A starter's shift lever passes through a slot between the motor's housing and the solenoid above it. Behind the lever the slot is open to the road. Close it.

- Datum: the housing's rear face. The solenoid's seat lies 10.5 mm behind it.
- Slot: 14.4 mm wide, on the line from the motor's axis to the solenoid's, 82.5 mm apart.
- Toward the motor: a round spigot of radius 46 ahead of the datum, and a round flange and yoke of radius 51 behind it.
- Toward the solenoid: a round spigot of 34 mm diameter. The solenoid's flat face, 58 mm in diameter, then covers the slot from behind.
- In the slot, the lever swings from 15 mm ahead of the datum onward.
- It is fitted from behind, after the motor's spigot and flange, but before solenoid and yoke.
- Splash, oil mist, -40 to 120 °C; 50,000 a year.

The opening is bounded by the slot's walls, two round spigots and a flange, so a stiff plug would leak somewhere. One block of NBR takes up the differences and stands the oil.

It is 16.8 mm wide for a slot of 14.4, so 1.2 mm is squeezed on each side. That seals the walls and also holds the block until the solenoid's face shuts it in, without any fastener.

The underside is stepped to follow its neighbours: radius 46 on the spigot, and radius 51 on flange and yoke behind the housing's face. The top is hollowed to a radius of 17 mm round the solenoid's spigot.

Lengthwise it starts flush with the solenoid's seat and ends 4.5 mm ahead of the housing's face, over 10 mm short of the lever. The step falls at the housing's face, where the flange keeps the block from sliding back. As the flange is there first, the block's front end is lifted 5 mm over its rim and then pressed down ahead of it. It is pressed in a shut mould.

The model, in OpenSCAD:

```openscad
// Slot seal.
//
// The origin lies on the motor's axis, 64.5 mm ahead of the housing's rear face.
// +z points ahead, and +y toward the solenoid.

$fn = 96;

HOUSING_Z = -64.5;
REGISTER_L = 4.5;
SOLENOID_Y = 82.5;
SEAT_Z = -75;
SLOT_W = 14.4;
YOKE_R = 51;
FRONT_STEP_R = 46;
CASE_SPIGOT_D = 34;

eps = 0.01;

module seal() {
    width = SLOT_W + 2.4;

    difference() {
        translate([-width / 2, FRONT_STEP_R - 2, SEAT_Z])
            cube([
                width,
                SOLENOID_Y - FRONT_STEP_R - 13,
                HOUSING_Z + REGISTER_L - SEAT_Z
            ]);

        translate([0, 0, SEAT_Z - eps])
            cylinder(r = FRONT_STEP_R, h = -SEAT_Z + eps, $fn = 360);

        translate([0, 0, SEAT_Z - eps])
            cylinder(r = YOKE_R, h = HOUSING_Z - SEAT_Z + eps, $fn = 360);

        translate([0, SOLENOID_Y, SEAT_Z - eps])
            cylinder(d = CASE_SPIGOT_D, h = -SEAT_Z + eps);
    }
}

seal();
```
